A robot's wrist must come off its forearm alone, so this distance piece stays behind on the roll spindle and gives the wrist its seat, 74 mm further out. With z = 0 on the spindle's 118 mm flange, that flange has a 56 mm recess 4 deep and, on radius 41, M6 threads at 0, 45, 135, 180, 225 and 315° and a 6 mm dowel hole at 22.5°; the wrist at z 74 has a 64 mm recess 4 deep, the same dowel hole, and four M6 screws that cross the joint at x ±8, y ±38, their heads leaning out by 30°. A 15 mm cable bundle passes through the middle. The joint behind gives at most 400 N m, and 200 pieces are needed yearly.

Every gram here hangs far out on the arm, so the tube is aluminium 6061-T6, turned from bar. With 100 mm outside and a 44 mm bore it weighs about 1.25 kg. Bending is no concern: 400 N m gives 4 MPa. The 28 mm wall is there for the screws.

Six long screws run the tube's whole length into the spindle, with their heads sunk 7 mm so that the wrist sits flat over them. They leave 90° and 270° free, where the slanting wrist screws enter.

Those four threads start in 8 mm spot faces milled square to each screw. On the flat end a drill would wander at 30°.

A spigot 3.5 mm long centres each joint, and one dowel an end fixes its angle. The foot flares to 107 mm on the spindle's flange.

The part in CadQuery (millimetres):

```python
"""Forearm tube. The spindle's flange, z = 0 in the brief, lies at z = 179 here, and the wrist's seat at z = 253."""

import math
import cadquery as cq

LEAD_IN = 0.5
SLIP = 0.02
PITCH = 1  # M6, ISO 261 coarse
CLEARANCE = 6.6  # M6, ISO 273 medium
SPOTFACE = 11  # M6, DIN 974


def polar(radius, angle):
    return radius * math.cos(math.radians(angle)), radius * math.sin(math.radians(angle))


SPINDLE_FLANGE = 179
TUBE_END, TUBE, TUBE_SPIGOTS, TUBE_SCREWS = 253, (100, 44), (56, 64), [polar(41, a) for a in (0, 45, 135, 180, 225, 315)]
TUBE_SCREW_SEAT, TUBE_DOWEL = TUBE_END - 7, [polar(41, 22.5)]
WRIST_SCREW_RADIUS = 38
WRIST_SCREW_SLANT = 30
WRIST_SCREWS = [(-8, 0), (8, 0)]
WRIST_SPOTFACE, WRIST_SPOTFACE_DEPTH = 8, 2.5  # in the tube's end, square to each screw, for its drill to start on
WRIST_THREAD = 15.5

bore = TUBE[1] / 2
tube = TUBE[0] / 2
flange = tube + 3.5
low_spigot = (TUBE_SPIGOTS[0] - SLIP) / 2
high_spigot = (TUBE_SPIGOTS[1] - 3 * SLIP) / 2
bottom, top = SPINDLE_FLANGE - 3.5, TUBE_END + 3.5

# The half section, anticlockwise, with a chamfer on each square outer corner.
section = [
    (bore + LEAD_IN, bottom),
    (low_spigot - LEAD_IN, bottom),
    (low_spigot, bottom + LEAD_IN),
    (low_spigot, SPINDLE_FLANGE),
    (flange - LEAD_IN, SPINDLE_FLANGE),
    (flange, SPINDLE_FLANGE + LEAD_IN),
    (flange, SPINDLE_FLANGE + 1.5),
    (tube + 1, SPINDLE_FLANGE + 4),
    (tube, SPINDLE_FLANGE + 9),
    (tube, TUBE_END - LEAD_IN),
    (tube - LEAD_IN, TUBE_END),
    (high_spigot, TUBE_END),
    (high_spigot, top - LEAD_IN),
    (high_spigot - LEAD_IN, top),
    (bore + LEAD_IN, top),
    (bore, top - LEAD_IN),
    (bore, bottom + LEAD_IN),
]
part = cq.Workplane("XZ").polyline(section).close().revolve(360, (0, 0, 0), (0, 1, 0))

# Spot faces, and clearance holes under them
tube_end = cq.Workplane("XY", origin=(0, 0, TUBE_END))
part = (
    part.copyWorkplane(tube_end)
    .pushPoints(TUBE_SCREWS)
    .cboreHole(CLEARANCE, SPOTFACE, TUBE_END - TUBE_SCREW_SEAT, TUBE_END - SPINDLE_FLANGE + 1)
)

# The holes that hold the dowels, from an undersize reamer; each dowel slips in the other piece.
for z, way in ((TUBE_END, -1), (SPINDLE_FLANGE, 1)):
    seat = cq.Workplane("XY", origin=(0, 0, z))
    for d, depth in ((6 - SLIP, 6), (5.8, 7)):
        part = part.cut(seat.pushPoints(TUBE_DOWEL).circle(d / 2).extrude(way * depth))

# Wrist screws, a slanted pair on each side
for way in (1, -1):
    plane = cq.Plane(
        origin=(0, way * WRIST_SCREW_RADIUS, TUBE_END),
        xDir=(way, 0, 0),
        normal=(0, *polar(1, 90 - way * WRIST_SCREW_SLANT)),
    )
    seat = cq.Workplane(plane).workplane(offset=-WRIST_SPOTFACE_DEPTH)
    for d, depth in (
        (WRIST_SPOTFACE, 10),
        (6, -WRIST_THREAD),
        (6 - PITCH, -(WRIST_THREAD + 2 * PITCH)),
    ):
        part = part.cut(seat.pushPoints(WRIST_SCREWS).circle(d / 2).extrude(depth, combine=False))

result = part
```
